- One of four legs that join the top of a disc-throwing robot's frame to its wheels. The leg leans 35° from upright.
- Datum: the top joint's hole. All neighbours have 3.4 mm holes on a line 8.5 mm from the leg's outer corner.
- On the face toward the robot's end: a corner plate at 0 and 34 mm, the wheel plate at 441 and 463 mm, and at the rear also a knee strap at 358 mm.
- On the face toward the robot's side: a side rail at 101 mm, and at the rear also at 15 mm.
- The same piece must serve left rear and right front.
- A beam's flange lies level 9.7 mm above the datum hole; stay below it.
- Load: the robot weighs 92 N. On uneven ground two legs may carry it all, 46 N each.
- The robot is over its mass limit, so grams count.
- Dry hall, knocks. Two a year.

The joints lie on two faces at right angles, so a 15 × 15 × 1.5 mm angle meets both without brackets. It is sawn to 475 mm from 6063 and drilled in a jig. The upper end stops 5 mm above the datum hole, which keeps its corner just under the beam.

Along the leg the load is 46 / cos 35° = 56 N, far below what the section carries. I therefore take metal out: 9 mm holes at 14 mm pitch, 21 in one face and 22 in the other. They remove about 11 g of 55 g. The two rows are staggered by half a pitch. The weakest section lies between neighbouring holes and keeps about 26 mm², so the stress is near 2 N/mm². One hole is left out of the end face, where the knee strap is screwed on.

Turned half round about the vertical, the leg fits the opposite corner. At the front the holes at 15 and 358 mm stay empty.

CAD program (FreeCAD, mm):

```python
"""Pierced leg, drawn for the left rear.

The origin is on the outer corner at mid-length, and z runs down the leg. The datum hole is at x = 8.5, z = -232.5.
"""

import FreeCAD as App
import Part
from FreeCAD import Vector

X, Y, Z = Vector(1, 0, 0), Vector(0, 1, 0), Vector(0, 0, 1)
EDGE = 0.4  # the cutter of a screw hole runs so far past the grip at each end
CLEARANCE = {3: 3.4, 4: 4.5, 6: 6.6}
ANGLE = (15, 15, 1.5)  # legs and ties
GAUGE = 8.5  # hole line from the heel of an angle
LEG_TOP, LEG_FOOT = -18, 457  # places on the slope count down from the shoulder
LEG_HOLES = (-13, 21, 428, 450)
LEG_WINDOW, LEG_WINDOW_PITCH, LEG_WINDOW_FIRST, LEG_WINDOWS = 9, 14, 107, 22
KNEE_WINDOW = 17
RAIL_FIN_BOLT = 2
STRUT_TOP = 88


def mid(span):
    return (span[0] + span[1]) / 2


def profile(section):
    """The section of a length of stock: an angle has its heel at the origin."""
    w, h, wall = section
    points = [(0, 0), (w, 0), (w, wall), (wall, wall), (wall, h), (0, h), (0, 0)]
    return Part.Face(Part.makePolygon([Vector(x, y, 0) for x, y in points]))


def pierce(d, down, way):
    """The cutter of a round hole on the gauge line, through the flange that is square to way."""
    across = X if way == Y else Y
    at = across * GAUGE + Z * (down - mid((LEG_TOP, LEG_FOOT))) - way * EDGE
    return Part.makeCylinder(d / 2, ANGLE[2] + 2 * EDGE, at, way)


def window(k):
    return LEG_WINDOW_FIRST + k * LEG_WINDOW_PITCH


length = LEG_FOOT - LEG_TOP
leg = profile(ANGLE).translated(Z * (-length / 2)).extrude(Z * length)

# Clearance holes for the bolts that pass through the piece
cutters = [pierce(CLEARANCE[3], down, Y) for down in (*LEG_HOLES, window(KNEE_WINDOW))]
cutters += [pierce(CLEARANCE[3], down, X) for down in (STRUT_TOP, RAIL_FIN_BOLT)]

# Windows, staggered between the two flanges
cutters += [pierce(LEG_WINDOW, window(k), Y) for k in range(LEG_WINDOWS) if k != KNEE_WINDOW]
cutters += [pierce(LEG_WINDOW, window(k + 0.5), X) for k in range(LEG_WINDOWS)]

result = leg.cut(cutters)
Part.show(result)
```
